A servo motor's stator is built from twelve equal teeth, each stacked and wound by itself and then joined into a ring. Design the sheet for one tooth. We use about 31 million a year.

Centre everything on the motor's axis. The ring is shrunk into a 118 mm aluminium bore with 0.09 mm of interference, and must hold together before that. Its own bore is 82 mm, round an 81 mm rotor with ten poles and about 0.9 T peak in the gap, at up to 250 Hz. The stack is 43 mm long.

Each tooth takes 35 turns of wire, 1.16 mm over the enamel, on 0.25 mm paper. A plastic insulator at each end has two pegs, just under 2 mm, at radius 55.3 along the tooth's middle line and 2.7 to each side. The winding machine and the shrinking fixture both need to grip and clock the tooth from outside.

Thirty-one million flat pieces call for a progressive die. The sheet is M400-50A, 0.5 mm thick, 86 to a stack, on strip coated with bonding varnish.

The tooth is 11 mm wide. It gathers a mean 0.66 T over a 21 mm pitch, so it runs at 0.66 × 21/11 = 1.3 T. The yoke carries half that flux through 5.5 mm at the seams, which is about the same.

The space for wire is 9.3 mm high, enough for seven turns side by side in five nested layers. The shoes leave 4 mm mouths; nothing has to be wound through them.

A dovetail on one side, 1.8 mm at the neck and 2.6 at the tip, enters a matching slot on the next tooth with 0.02 mm of play a side. It holds the ring until the frame squeezes it. A groove 3 mm wide and 0.8 deep in the back is the grip for both machines. Most punched corners have 0.3 mm radii.

CAD program (build123d, mm):

```python
"""Stator lamination. One tooth with its shoe and its share of the yoke."""

import math
from build123d import *

SHEET = 0.5
STATOR_D, STATOR_BORE, SHRINK_FIT = 118, 82, 0.09
TEETH = 12
TOOTH_W, SHOE_BACK, YOKE_FACE, YOKE_FLAT, SLOT_MOUTH = 11, 43, 52.3, 11.6, 4
DOVETAIL_R, DOVETAIL, DOVETAIL_PLAY = 56.3, (1.8, 2.6, 1.5), 0.02  # neck, tip, length
CHUCK_GROOVE = (3, 0.8)  # width, depth: the winder and the shrinking fixture clock a segment by it
PUNCH_R = 0.3
PEG = (55.3, 2.7)
PEG_D = 2


def polar(radius, angle):
    return radius * math.cos(math.radians(angle)), radius * math.sin(math.radians(angle))


def turned(point, angle):
    """A point of the XY plane, turned about the axis."""
    c, s = polar(1, angle)
    return point[0] * c - point[1] * s, point[0] * s + point[1] * c


def outline(corners, plane=Plane.XZ):
    """A face through corners (a, b) or (a, b, radius); in XZ it is the half section of a round piece."""
    area = sum(p[0] * q[1] - q[0] * p[1] for p, q in zip(corners, [*corners[1:], corners[0]]))
    with BuildSketch(plane) as sketch:
        Polygon(*[p[:2] for p in (corners if area > 0 else corners[::-1])], align=None)
        for a, b, radius in (p for p in corners if len(p) == 3):
            fillet(sketch.vertices().sort_by_distance((a, b, 0))[0], radius)
    return sketch.sketch


PEGS = [PEG, (PEG[0], -PEG[1])]


def segment_side(side, play):
    """One side of the segment along +X, from the bore outward; both dovetails point counter-clockwise."""
    half, (neck, tip, length) = side * 180 / TEETH, DOVETAIL
    mouth = -side * SLOT_MOUTH / 2
    shoe_end = (SHOE_BACK * math.sin(math.pi / TEETH) - SLOT_MOUTH / 2) / math.cos(math.pi / TEETH)
    slot = [(SHOE_BACK, shoe_end), (SHOE_BACK, TOOTH_W / 2), (YOKE_FACE, TOOTH_W / 2), (YOKE_FACE, YOKE_FLAT)]
    seam = turned((YOKE_FACE, side * YOKE_FLAT), -half)[0]
    dovetail = [(-neck / 2 - play, 0), (-tip / 2 - play, length + play), (tip / 2 + play, length + play), (neck / 2 + play, 0)]
    return [turned((STATOR_BORE / 2 - 2, mouth), half), *[(x, side * y, PUNCH_R) for x, y in slot], polar(seam, half),
            *[(*turned((DOVETAIL_R + u, v), half), PUNCH_R) for u, v in dovetail], polar(STATOR_D, half)]


blank = outline([*segment_side(-1, DOVETAIL_PLAY), *segment_side(1, 0)[::-1]], Plane.XY)
with BuildPart() as lamination:
    with BuildSketch():
        add(blank)
        Circle((STATOR_D + SHRINK_FIT) / 2, mode=Mode.INTERSECT)
        Circle(STATOR_BORE / 2, mode=Mode.SUBTRACT)
        with Locations((STATOR_D / 2, 0)):
            RectangleRounded(2 * CHUCK_GROOVE[1], CHUCK_GROOVE[0], PUNCH_R, mode=Mode.SUBTRACT)
        with Locations(*PEGS):
            Circle(PEG_D / 2, mode=Mode.SUBTRACT)
    extrude(amount=SHEET)

result = lamination.part
```
